The outer member of a small internal-gear oil pump on a compressor shaft. Measured from this part's own axis:

- Inner gear: seven teeth, axis 1.5 mm away, tip radius 14.42 mm. Its form is generated by eight rollers of 5 mm radius on an 18 mm pitch radius, with 0.08 mm play.
- Carrier ring: 39 mm bore, in which this part turns.
- Pocket between floor and lid: 8 mm deep.
- A 0.3 mm leaf spring in the carrier presses on this part's outside. It is already in place when this part is pushed in from either face.
- Speed 1,270 rpm, either direction; oil at about 2 bar, more when cold.
- 6,000 a year. Bar turning and milling are in house; a sintering tool would have to be paid for.

The inner gear's rollers become this part's teeth: eight round lobes of 5 mm radius on the 18 mm pitch radius. Between them the room reaches 16.3 mm. The inner gear's tips reach 14.42 + 1.5 = 15.92 mm, so they pass with almost 0.4 mm to spare.

Outside, 38.95 mm gives 0.05 mm of play in the carrier. The thinnest wall is then 3.2 mm. The thickness of 7.95 mm leaves 0.05 mm in the pocket, enough to turn with little leakage past the faces.

I turn the ring from 42CrMo4 bar and mill the lobes, which saves the sintering tool. The corners beside the lobes have 1.8 mm radius, so a 3 mm cutter can follow the whole outline.

Both outer edges have a slim lead-in, 0.4 mm deep and 1 mm long. It lifts the leaf spring as the gear goes in, whichever face leads.

The model, in CadQuery:

```python
"""Outer gear."""

import cadquery as cq

PLAY = 0.05
GEAR_D = 39
GEAR_T = 7.95
GEAR_OFFSET = 1.5
GEAR_LEAD = (0.4, 1)  # across, along: lifts the leaf spring as the outer gear goes in
LOBES = 8
LOBE_PCR = 18
LOBE_D = 10


def lobed_room():
    lobes = (
        cq.Workplane("XY")
        .polarArray(LOBE_PCR, 0, 360, LOBES)
        .circle(LOBE_D / 2)
        .extrude(GEAR_T)
    )
    return (
        cq.Workplane("XY")
        .circle(LOBE_PCR - LOBE_D / 2 + 2 * GEAR_OFFSET + 0.3)
        .extrude(GEAR_T)
        .cut(lobes)
        .edges("|Z")
        .fillet(1.8)
    )


r, (across, along) = (GEAR_D - PLAY) / 2, GEAR_LEAD
gear = (
    cq.Workplane("XZ")
    .polyline([(0, 0), (r - across, 0), (r, along), (r, GEAR_T - along), (r - across, GEAR_T), (0, GEAR_T)])
    .close()
    .revolve(360, (0, 0, 0), (0, 1, 0))
    .cut(lobed_room())
)

result = gear
```
